On the front of a site robot, a folded bracket opens forward as a channel 41 mm wide inside. An M8 bolt crosses it and is tightened to about 8 kN. We need the piece that fills the channel there and keeps its cheeks from being drawn in, with its front left open.

From the bolt's axis, the channel's back face is 31 mm behind, its mouth 19 mm in front and its top edge 15 mm above. Its two back corners are bent to a radius of 3 mm inside. A bar fills the channel from 35 mm below the bolt downward. A screw head, 10 mm across and 6 mm high, stands on the back face 16 mm below the bolt. A steel sleeve round the bolt, 12 mm outside and 36 mm long, has to fit inside the piece. Each robot takes two, so 80 a year, out in mud and rain.

A short length of steel box section does this with one cut at each end, one drilled hole and a strip filed along two walls. I take 40 × 50 mm with 2 mm walls. The 40 mm width leaves 1 mm in the channel for the coats of paint, which the bolt closes. The 50 mm height runs from the bar below to the bracket's top edge.

The walls alone would bow under the bolt. With 2 mm walls the inside is 36 mm, so the sleeve stands between them and carries the clamp. Its end bears on about 50 mm² round the 9 mm hole, so 8 kN gives 160 MPa, under the 235 MPa yield of S235.

The length is 46 mm, flush with the channel's mouth. The back stops 4 mm short of the bracket, clear of its 3 mm bends, and since the tube is open there, the screw head simply reaches into it. Powder coating protects it. At some 0.08 mm a wall it would narrow the inside to 35.84 mm, too tight for the 36 mm sleeve. Even bare, 36 mm leaves the sleeve no play, and box section may come with walls 10% over, 0.2 mm each, which leaves 35.6 mm. So a strip 14 mm wide, level with the hole, is filed along both inner walls until they stand 36.2 mm apart there. That takes 0.1 mm off each wall, or 0.3 mm off a thick one, and leaves 1.9 mm. Each tube is tried with a sleeve before it is coated. Powder on the strip would take back 0.16 mm of the play and be crushed under the sleeve's ends, so the strip is masked from the front end to 26 mm behind it, and greased when the sleeve goes in.

The model, in build123d:

```python
"""Socket. z runs forward from the middle of its back end, y up; the bolt's axis lies at y = 10, z = 27."""

from build123d import *

HULL_FRONT = 22
SOCKET_W = 40
SOCKET_H = 50
SOCKET_WALL = 2
SOCKET_Z = 306
SOCKET_NOSE = -31
SLEEVE_STRIP = (36.2, 14)  # from wall to wall, and its width; filed for the sleeve, its front 26 masked from powder
BRACKET_T = 3
BRACKET_BOLT_Y = -12
BRACKET_BOLT_Z = (316, 268.5)
CLEAR = {2.5: 2.9, 3: 3.4, 4: 4.5, 5: 5.5, 6: 6.6, 8: 9, 10: 11, 12: 13.5}
DOWN = (Align.CENTER, Align.CENTER, Align.MAX)
CUT = Mode.SUBTRACT


def facing(at, z, x=None):
    """A place whose z axis points along z."""
    return Plane(at, x_dir=x or ((0, 1, 0) if abs(z[0]) > 0.9 else (1, 0, 0)), z_dir=z).location


def hole(d, depth):
    Cylinder(d / 2, depth, align=DOWN, mode=CUT)


SOCKET_BACK = HULL_FRONT - 2 * BRACKET_T - 1
SOCKET_L = SOCKET_BACK - SOCKET_NOSE

with BuildPart() as part:
    with BuildSketch():
        RectangleRounded(SOCKET_W, SOCKET_H, 2 * SOCKET_WALL)
        RectangleRounded(SOCKET_W - 2 * SOCKET_WALL, SOCKET_H - 2 * SOCKET_WALL, SOCKET_WALL, mode=CUT)
        with Locations((0, BRACKET_BOLT_Z[0] - SOCKET_Z)):
            Rectangle(*SLEEVE_STRIP, mode=CUT)
    extrude(amount=SOCKET_L)
    with Locations(facing((SOCKET_W / 2, BRACKET_BOLT_Z[0] - SOCKET_Z, SOCKET_BACK - BRACKET_BOLT_Y), (1, 0, 0))):
        hole(CLEAR[8], SOCKET_W)

result = part.part
```
